A linear actuator moves a robot's wrist through a ball joint at each end. This part is the joint's ball and its mounting. 400 a year.

- Datum: ball centre, with the mounting axis running away from it.
- The actuator's bronze eye has a spherical seat of 10 mm. Toward the mounting its lip lies 1.2 mm from the centre at a radius of 4.85 mm, and flares outward from there at 60 degrees to the axis. On that side the eye's flat face lies 3 mm from the centre, and runs on down its shank.
- The eye must tilt 45 degrees from square, with a few degrees to spare for the actuator's own lean: this makes it 47.6 away from the eye's shank, and 43.9 toward it.
- The lug that carries the part has its face 9.5 mm from the centre and an M6 thread 6 mm deep.
- Once it is through the eye, the part can only be reached from the ball's far side.
- Load: 750 N rated and 900 N at peak, pushing and pulling, square to the axis.
- Runs indoors; must not work loose.

Tilt and strength pull the neck both ways. The eye's lip stands 76 degrees from the axis. A 4.4 mm neck takes up asin(2.2 / 5) = 26 of them, and the 0.5 mm fillet at the ball 2 more, which leaves 48. A 5.5 mm neck right up to the ball would leave 41, too few. So the neck is 4.4 mm at the ball and widens to 5.5 toward the lug.

With the eye's lip 1.2 mm from the centre, 48 is only half a degree more than the 47.6 needed, and the ball's play uses that up: under a pull the lip's edge lies on the ball and runs onto the fillet, which starts at asin(2.7 / 5.48) = 29.5 degrees. That leaves about 46.5, a degree too few. A 4.1 mm neck would clear the lip, but with nearly a quarter more stress. So the neck stays, and the eye's designer is asked to move the lip to 1 mm from the centre, at a radius of 4.9 mm. There it stands 78.5 degrees from the axis, which gives 50, and 49 under a pull, and it still holds the ball. The stud reaches its full tilt only in an eye with this lip.

Toward the shank the collar is the limit. Its rim, 4.2 mm from the axis and 8.5 from the centre, meets the eye's flat face at acos(3 / 9.48) - atan(4.2 / 8.5) = 45.3 degrees. At the 43.9 needed, 0.2 mm is left between them.

Where it starts to widen, 5 mm from the centre, 750 N gives 750 x 5 / 8.4 = about 450 MPa. This needs tempered steel: 42CrMo4, turned in one piece and blackened.

The ball is 9.96 mm, for running play. Its far side is cut flat and has a 4 mm hexagon socket, 3 mm deep, the only place a key can reach.

A reversing load would loosen a bare thread, so an 8.4 mm collar is drawn against the lug with 6 kN. It opens at 6,000 x (8.4² + 6²) / (8 x 8.4) = 9.5 N m. The peak gives 900 x 9.5 mm = 8.6.

The part in build123d (millimetres):

```python
"""Ball stud. A hexagon socket in the ball drives it with 5.8 N m, for 6 kN of preload: 460 MPa in the relief. The collar then opens at 9.5 N m, and the ram's peak gives 8.6."""

import math
from functools import cache
from typing import NamedTuple
from build123d import *

ROD_X = 24
LUG_X = 14.5
LUG_W = 6
BALL_D = 10
BALL_PLAY = 0.04
BALL_FACE = 4.2
BALL_KEY = (4, 3)
STUD_L = ROD_X - LUG_X
STUD_THREAD = 6
STUD_THREAD_L = LUG_W
NECK_D, NECK_R, COLLAR_D, COLLAR_T, RELIEF_D, RELIEF_W = (4.4, 5.5), 0.5, 8.4, 1, 4.6, 1.6  # the collar's back is a cone of 45 degrees
HEX_PLAY = 0.02


def tan(degrees):
    return math.tan(math.radians(degrees))


def panel(x0, x1, y0, y1, r=0.0):
    """A rectangle between its edges, with rounded corners."""
    with BuildSketch() as sketch:
        with Locations(((x0 + x1) / 2, (y0 + y1) / 2)):
            RectangleRounded(x1 - x0, y1 - y0, r) if r else Rectangle(x1 - x0, y1 - y0)
    return sketch.sketch


def figure(*points):
    """A polygon through its corners, in either sense."""
    area = sum(a[0] * b[1] - a[1] * b[0] for a, b in zip(points, points[1:] + points[:1]))
    with BuildSketch() as sketch:
        Polygon(*(points if area > 0 else points[::-1]), align=None)
    return sketch.sketch


def corners(sketch, test):
    return sketch.vertices().filter_by(lambda v: test(v.X, v.Y))


PITCH = {1.6: 0.35, 2: 0.4, 2.5: 0.45, 3: 0.5, 4: 0.7, 6: 1}
Z = Vector(0, 0, 1)


class Hole(NamedTuple):
    """kind: drill, ream, tap, flat (a counterbore) or mouth (only a lead-in). A blind one is drilled on past its depth and ends in the drill's point."""
    at: tuple
    along: Vector
    d: float
    depth: float
    kind: str = "drill"
    blind: bool = False
    lead: float = 0.0

    @property
    def drill_d(self):
        return {"tap": self.d - PITCH.get(self.d, 0), "ream": round(self.d, 1) - 0.15}.get(self.kind, self.d)

    @property
    def drill_depth(self):
        return self.depth + self.blind * {"tap": 1.5 * PITCH.get(self.d, 0) + 0.1, "ream": 0.6}.get(self.kind, 0)


def holes(*drilled):
    """The solids that the holes take away."""
    solids = []
    for hole in drilled:
        r, core = hole.d / 2, hole.drill_d / 2
        outline = [(0, 0), (r + hole.lead, 0), (r, hole.lead)] if hole.lead else [(0, 0), (r, 0)]
        outline += [(r, hole.depth)] if hole.depth > hole.lead else []
        outline += [(core, hole.depth), (core, hole.drill_depth)] if hole.drill_depth > hole.depth else []
        solids.append(Plane(hole.at, z_dir=hole.along).location * turned(*outline, (0, hole.drill_depth + hole.blind * core * tan(31))))
    return solids


@cache
def turned(*points):
    """A solid of revolution about z, from its (radius, z) corners."""
    with BuildPart() as part:
        with BuildSketch(Plane.XZ):
            add(figure(*points))
        revolve(axis=Axis.Z)
    return part.part


COLLAR_BACK = COLLAR_T + (COLLAR_D - NECK_D[1]) / 2 - STUD_L  # where the cone meets the neck


def stud_profile():
    """Half of the stud's section, its thread toward -z."""
    r, relief, end, thread = (BALL_D - BALL_PLAY) / 2, -STUD_L - RELIEF_W, -STUD_L - STUD_THREAD_L, STUD_THREAD / 2
    with BuildSketch() as profile:
        Circle(r)
        add(figure((0, 0), (NECK_D[0] / 2, 0), (NECK_D[0] / 2, -r), (NECK_D[1] / 2, COLLAR_BACK), (COLLAR_D / 2, COLLAR_T - STUD_L), (COLLAR_D / 2, -STUD_L), (RELIEF_D / 2, -STUD_L),
                   (RELIEF_D / 2, relief), (thread, relief), (thread, end), (0, end)))
        add(panel(0, BALL_D, end, BALL_FACE), mode=Mode.INTERSECT)
        fillet(corners(profile, lambda x, y: abs(x - NECK_D[0] / 2) < 1e-6 and -r + 0.1 < y < 0 or min(abs(2 * x - NECK_D[1]), abs(2 * x - RELIEF_D)) < 1e-6), NECK_R)
    return profile.sketch


def stud_key_hole():
    return Hole((0, 0, BALL_FACE), -Z, BALL_KEY[0], BALL_KEY[1] + 0.5, blind=True)


with BuildPart() as part:
    with BuildSketch(Plane.XZ):
        add(stud_profile())
    revolve(axis=Axis.Z)
    add(holes(stud_key_hole()), mode=Mode.SUBTRACT)
    with BuildSketch(Plane.XY.offset(BALL_FACE)):
        RegularPolygon((BALL_KEY[0] + HEX_PLAY) / 2, 6, major_radius=False)
    extrude(amount=-BALL_KEY[1], mode=Mode.SUBTRACT)

result = part.part
```
